The vacuum nose of a small screwdriver must be clamped at any angle, and this part gives the clamping nut something to pull on. The nose ends in a steel spigot of 13.97 mm diameter, which steps down at a shoulder to an M13 x 0.5 thread; the spigot ends 4 mm behind that shoulder. The nut slides over the spigot with a 14 mm bore, which opens rearward at an inner shoulder to 15.25 mm. Tightened by hand, it pulls with an estimated 300 N towards a flat steel face, 13.2 mm inside and 16 mm outside. The part must stay on the spigot when the nose is taken off, and can be reached only from its rear. Make 300 a year for clean, dry air.

The nut has to be on the spigot before its flange exists, so the flange is a separate threaded ring. It is turned from brass, which cuts a clean fine thread and does not gall on the steel spigot.

Its outside is 15.1 mm: the largest that still passes freely into the 15.25 mm bore, since the nut's shoulder catches only the rim. After edge breaks that contact is about 0.35 mm wide, or 16 mm², and 300 N gives 19 MPa, which brass bears easily.

The ring screws up to the spigot's shoulder and is locked with thread compound. At 4.5 mm long it stands 0.5 mm behind the spigot's end, so the ring, and not the spigot, lands on the flat face. The clamping face and the thread are cut in one chucking to keep them square. A slot 2 mm wide and 1.2 mm deep across the rear takes a castle key.

CAD program (CadQuery, mm):

```python
"""Clamp ring. Locked onto the vacuum housing's spigot inside the collar, it is the flange that the collar clamps at any angle."""

import cadquery as cq

KEY_SLOT_W, KEY_SLOT_DEPTH = 2, 1.2  # for castle keys
FLANGE_D = 19.4
CLAMP_D, CLAMP_L, CLAMP_THREAD = 15.1, 4.5, 13

FINE_EDGE = 0.1

ring = (
    cq.Workplane("XY")
    .circle(CLAMP_D / 2)
    .circle(CLAMP_THREAD / 2)
    .extrude(CLAMP_L)
    .edges("%CIRCLE")
    .chamfer(FINE_EDGE)
)
key_slot = cq.Workplane("XY").box(KEY_SLOT_W, FLANGE_D, KEY_SLOT_DEPTH, centered=(True, True, False))

result = ring.cut(key_slot)
```
